A small cover, the bonnet, closes the shaft opening of a valve body. The joint between them needs a seal.

- Body: a 52 mm bore, 36 mm deep from the outer face, ends in a flat step round a 42 mm bore.
- Bonnet: a 51.95 mm spigot, 35.5 mm from its flange to its sealing face. A nose of 41.7 mm diameter stands 3 mm beyond that face and should enter the 42 mm bore.
- Four M10 studs pull the bonnet down. Their force must go into the seal, so the flange must not meet the body.
- 50 bar inside, 75 bar in test; corrosive liquid up to 38 °C.
- Quantity: 400 a year.

The seal lies in a closed ring-shaped space, so a soft material can be used without being squeezed out. PTFE resists the liquid and beds into turned faces at modest bolt load. It is cut from flat sheet.

Thickness is the real choice. The spigot is 0.5 mm shorter than the bore, so anything thinner than that lets the flange touch first. Anything over 3 mm keeps the nose out of its bore and leaves the inner edge open. At 1.5 mm the flange stands 1 mm off the body, which allows for settling, and the nose enters by 1.5 mm.

The ring is 42.2 mm inside and 51.6 mm outside, so it drops in freely and covers nearly the whole step.

The model, in OpenSCAD:

```openscad
// Bonnet gasket.

$fn = 256;

BONNET_BORE = 52;
COLLAR_BORE = 42;
SHEET_T = 1.5;

bore = COLLAR_BORE + 0.2;
outside = BONNET_BORE - 0.4;
height = SHEET_T;

linear_extrude(height = height)
    difference() {
        circle(d = outside);
        circle(d = bore);
    }
```
